This is the outer support for the left end of a crawler's lift shaft, standing on the body's lid in the open. Datum: the shaft's axis at the crawler's middle; x forward, y to the left, z up.

- Lid 4.76 thick, its top at z -16; its edges at x 27 and y 61
- Shaft end 10 mm, reaching y 49.2, in a flanged plastic bush: 12 outside, 9 long, flange 18 x 1
- The turning strut's outer face is at y 38
- The lid has countersunk M4 holes, entered from inside the body, at (-16, 44) and (9, 44)
- It also has a clearance hole over an M3 thread in the body at (21, 55.5)

The shaft swings through 76° and loads this end with up to 100 N in any direction. Sewage, grit and knocks. 80 a year.

The load is small: 100 N on a 10 x 9 bush is 1.1 MPa. Position and dirt matter more. A block milled from 6061-T6 does it without a tool.

The inner face is at y 39.2, which leaves 0.2 between the bush's flange and the strut. The bush's bore is 12 deep and blind. It ends 2 mm beyond the shaft, and the closed outer wall keeps grit off that end of the bearing.

Two M4 threads, 8.5 deep, open at the bottom for the screws from inside the body. The M3 screw goes in from above, through lid and ear into the body. Its head sits in a 6 mm bore, 17.5 below the block's highest point, so a 20 mm screw reaches the thread.

The block is 51 long, 20.8 wide and 27 high. Its top is rounded down to both ends, so that it has no upper corners to catch on debris.

The part in build123d (millimetres):

```python
"""Left ear."""

import math
from build123d import *

DECK = 54
SHAFT_Z = 70
EAR_Y, EAR_SCREWS, EAR_BOLT = (39.2, 60), [(-16, 44), (9, 44)], (21, 55.5)
PITCH = {1.6: 0.35, 2: 0.4, 2.5: 0.45, 3: 0.5, 4: 0.7, 5: 0.8, 6: 1, 8: 1.25}
CLEAR = {1.6: 1.8, 2: 2.4, 2.5: 2.9, 3: 3.4, 4: 4.5, 5: 5.5, 6: 6.6, 8: 9}
X, Y, Z = Vector(1, 0, 0), Vector(0, 1, 0), Vector(0, 0, 1)
TOP = Plane.XY
SIDE = Plane.XZ
ADD = Mode.ADD
CUT = Mode.SUBTRACT


def plane(origin, z, x=None):
    """A work plane that looks along z; its x is the product's x, or its y if it looks along x."""
    z = Vector(z).normalized()
    x = Vector(x) if x is not None else Y if abs(z.X) > 0.8 else X
    return Plane(origin, (x - z * x.dot(z)).normalized(), z)


def sketch(*points):
    """A closed outline. (x, y) is a corner, (x, y, r) a rounded one, and (x, y, "arc") a point that an arc passes through."""
    path = []
    for k, p in enumerate(points):
        here = Vector(*p[:2])
        if len(p) == 2 or p[2] == "arc":
            path.append((here, len(p) == 3))
            continue
        a, b = ((Vector(*points[(k + way) % len(points)][:2]) - here).normalized() for way in (-1, 1))
        half = math.acos(a.dot(b)) / 2
        reach = p[2] / math.tan(half)
        path += [(here + a * reach, False), (here + (a + b).normalized() * p[2] * (1 / math.sin(half) - 1), True), (here + b * reach, False)]
    edges = []
    for k, (p, on_arc) in enumerate(path):
        before, (after, arc_next) = path[k - 1][0], path[(k + 1) % len(path)]
        if on_arc:
            edges.append(Edge.make_three_point_arc(before, p, after))
        elif not arc_next and (after - p).length > 1e-6:
            edges.append(Edge.make_line(p, after))
    face = Face(Wire(edges))
    return face if face.normal_at().Z > 0 else -face


def slab(on, face, start, end, mode=ADD):
    """Extrudes a sketch between two distances from its plane."""
    extrude(on.offset(start) * face, end - start, on.z_dir, mode=mode)


def spun(*profile):
    return Solid.revolve(SIDE * sketch(*profile), 360, Axis.Z)


def holes(on, spots, *steps, lead=0, clear=0):
    """Holes into the plane: (diameter, depth) of each step; lead chamfers the mouth, and clear opens it that far above the plane."""
    points, depth = [(0, clear), (steps[0][0] / 2 + lead, clear), *([(steps[0][0] / 2 + lead, 0)] if lead and clear else [])], lead
    for k, (d, to) in enumerate(steps):
        points += [(d / 2, -depth)] * bool(k or lead) + [(d / 2, -to)]
        depth = to
    tool = spun(*points, (0, -depth))
    add([on.location * Pos(*p) * tool for p in spots], mode=CUT)


def tapped(on, spots, m, depth, through=False, deeper=2.5):
    """Threads at their major diameter; the core hole of a blind one goes so many pitches deeper."""
    holes(on, spots, (m, depth), *([] if through else [(round((m - PITCH[m]) * 20) / 20, depth + deeper * PITCH[m])]))


def behind(z=0):
    """The underside of a plate, with the same x and a mirrored y."""
    return plane((0, 0, z), -Z)


LID_TOP = DECK - SHAFT_Z  # seen from the lift shaft
side = 1

with BuildPart() as part:
    y0, y1 = sorted(-side * y for y in EAR_Y)
    slab(SIDE, sketch((-24, LID_TOP), (27, LID_TOP), (27, -7), (17, 5.5, "arc"), (0, 11), (-17, 5, "arc"), (-24, -7)), y0, y1)
    holes(plane((0, side * EAR_Y[0], 0), -side * Y), [(0, 0)], (12, 12), lead=0.4)
    tapped(behind(LID_TOP), [(x, -side * y) for x, y in EAR_SCREWS], 4, 8.5)
    holes(TOP.offset(11), [(EAR_BOLT[0], side * EAR_BOLT[1])], (6, 17.5), (CLEAR[3], 11 - LID_TOP))

result = part.part
```
